- Crosswise wall beside a wheel bay in the chassis of a driverless 3 t carrier. It ties two lengthwise beams to the side skins.
- Datum: vehicle centre line x = 0, floor z = 0, mm.
- Beams: 80 wide, centred on x = ±90, from z = 100 to 300. They run through unbroken and are welded in.
- Side skins: inner faces at x = ±734. Top plate: underside at z = 352. The skirt ends at z = 60.
- Between the beams, hoses pass from z = 224 upward. A cable tray 214 wide lies on the beams.
- In two of the four walls, one cable passes on each side at x = ±662, z = 180, in a grommet for a 22 hole.
- Fitters must reach through by hand on both sides.
- Load: up to 6.2 kN vertical on one side, between x = 610 and 682.
- Indoors. 160 a year.

The wall works as a short cantilever from each beam. At the beam's side the moment is 6.2 kN × 0.55 m = 3.4 kN m. From its foot to the beam's top the plate is held over 240 mm; at 10 mm thick that has 96 000 mm³, so the stress is about 35 MPa.

That leaves room for openings. Four slots, 170 × 100, at x = ±270 and ±520 let a hand through and keep 80 mm of plate below and 112 above.

The beam notches are open at the top, so the beams drop in, with 0.5 mm a side for the weld. Under each beam a 40 mm strip stays and joins the halves. Between the beams the plate stops at z = 210, below the hoses; above the beams the notches leave 261 mm for the tray.

Everything is a flat outline in S355. It is laser cut, needs no drilling, and is welded in and painted with the chassis.

CAD program (FreeCAD, mm):

```python
"""Bulkhead, drawn lying flat: x across the vehicle from its centre line, y up from the floor (the brief's z), thickness along z."""

import FreeCAD as App
import Part
from FreeCAD import Vector

WIDTH = 1480
SKIRT_Z = 60  # the skirt's lower edge above the floor
CHASSIS_Z = 360
SKIN = 6
TOP_T = 8
TOP_Z = CHASSIS_Z - TOP_T
INSIDE_X = WIDTH / 2 - SKIN
STOP_Z = 180
GROMMET_D = 22
BULKHEAD_T = 10
BEAM = (80, 200, 8)
BEAM_X = 90
FLOOR_Z = 100
WELD_GAP = 0.5
STOP_CABLE_X = 662


def holes(d, at):
    """Round holes through the plate."""
    return [Part.makeCylinder(d / 2, BULKHEAD_T, Vector(x, y, 0)) for x, y in at]


def span(x0, x1, y0, y1):
    """A rectangle by its edges, as thick as the plate."""
    return Part.makeBox(x1 - x0, y1 - y0, BULKHEAD_T, Vector(x0, y0, 0))


def slot(x, y, length, width):
    """A slot along x by its centre and overall size, as thick as the plate."""
    r = width / 2
    c = length / 2 - r
    edges = [
        Part.LineSegment(Vector(x - c, y - r, 0), Vector(x + c, y - r, 0)).toShape(),
        Part.Arc(Vector(x + c, y - r, 0), Vector(x + c + r, y, 0), Vector(x + c, y + r, 0)).toShape(),
        Part.LineSegment(Vector(x + c, y + r, 0), Vector(x - c, y + r, 0)).toShape(),
        Part.Arc(Vector(x - c, y + r, 0), Vector(x - c - r, y, 0), Vector(x - c, y - r, 0)).toShape(),
    ]
    return Part.Face(Part.Wire(edges)).extrude(Vector(0, 0, BULKHEAD_T))


notch = BEAM[0] / 2 + WELD_GAP
plate = span(-INSIDE_X, INSIDE_X, SKIRT_Z, TOP_Z)
for x in (-BEAM_X, BEAM_X):
    plate = plate.cut(span(x - notch, x + notch, FLOOR_Z, TOP_Z))  # the main beams drop in here
plate = plate.cut(span(-BEAM_X, BEAM_X, FLOOR_Z + 110, TOP_Z))  # hoses and cable trays
for x in (-520, -270, 270, 520):
    plate = plate.cut(slot(x, 190, 170, 100))  # hand holes
for hole in holes(GROMMET_D, [(-STOP_CABLE_X, STOP_Z), (STOP_CABLE_X, STOP_Z)]):
    plate = plate.cut(hole)

result = plate.removeSplitter()
Part.show(result)
```
